- Stiffens the middle of a lifting mast's head beam, which sags between two chain sheaves at every lift.
- The beam is a flat steel plate, 70 mm wide and 20 thick. Datum: its underside, at the truck's centre, straight above the sheave pins' axis, which lies 8 mm off the plate's middle, toward the forks.
- At each end stands a sheave hanger, a 52 mm wide steel plate welded under the beam, with its inner face 232 mm from the centre.
- Through each hanger comes a sheave pin, 62 mm below the datum. It carries a 35 mm washer on the inner side, which must stay free.
- Load: a steady 1.0 kN m along the whole span, with the underside in tension.
- Aim: less than 100 MPa at rated load, for 500,000 lifts.
- 200 a year.

Alone, the 70 x 20 plate has 4,667 mm³ and would see 214 MPa, over twice the aim. Material pays best far below the plate, so I stand a rib on edge under it and make a T-section.

The washers set the depth. They reach up to 62 - 17.5 = 44.5 mm under the plate, so the rib is 43 mm deep and clears them by 1.5. At 12 mm thick, the T has about 11,200 mm³ at its lower edge, and 1.0 kN m gives 89 MPa. The rib stands above the pins, 8 mm off the plate's middle, so the T bends slightly askew; that makes it 92 MPa, still under the aim.

It runs the full 464 mm from hanger to hanger and is welded to both, as well as to the plate. That leaves no free end where the stress would jump, and it steadies the hangers. The end welds stay on the rib's two sides: a bead round its lower edge would fill the 1.5 mm and foul the washer. The shape is a plain rectangle, laser-cut from S355 like the steel round it and coated after welding.

The model, in CadQuery:

```python
"""Crosshead rib."""

import cadquery as cq

SIDES = (-1, 1)  # toward the truck's centre, away from it

CHAIN_Y = 274
SHEAVE_WIDTH = 54
HANGER_T = 12
SHEAVE_SHIM = 2
SHEAVE_PLAY = 1
SHEAVE_GRIP = SHEAVE_WIDTH + 2 * (SHEAVE_SHIM + SHEAVE_PLAY + HANGER_T)
HANGER_Y = [CHAIN_Y + s * (SHEAVE_GRIP - HANGER_T) / 2 for s in SIDES]

half = HANGER_Y[0] - HANGER_T / 2

result = cq.Workplane("XY", origin=(0, 0, -43)).box(
    HANGER_T, 2 * half, 43, centered=(True, True, False)
)
```
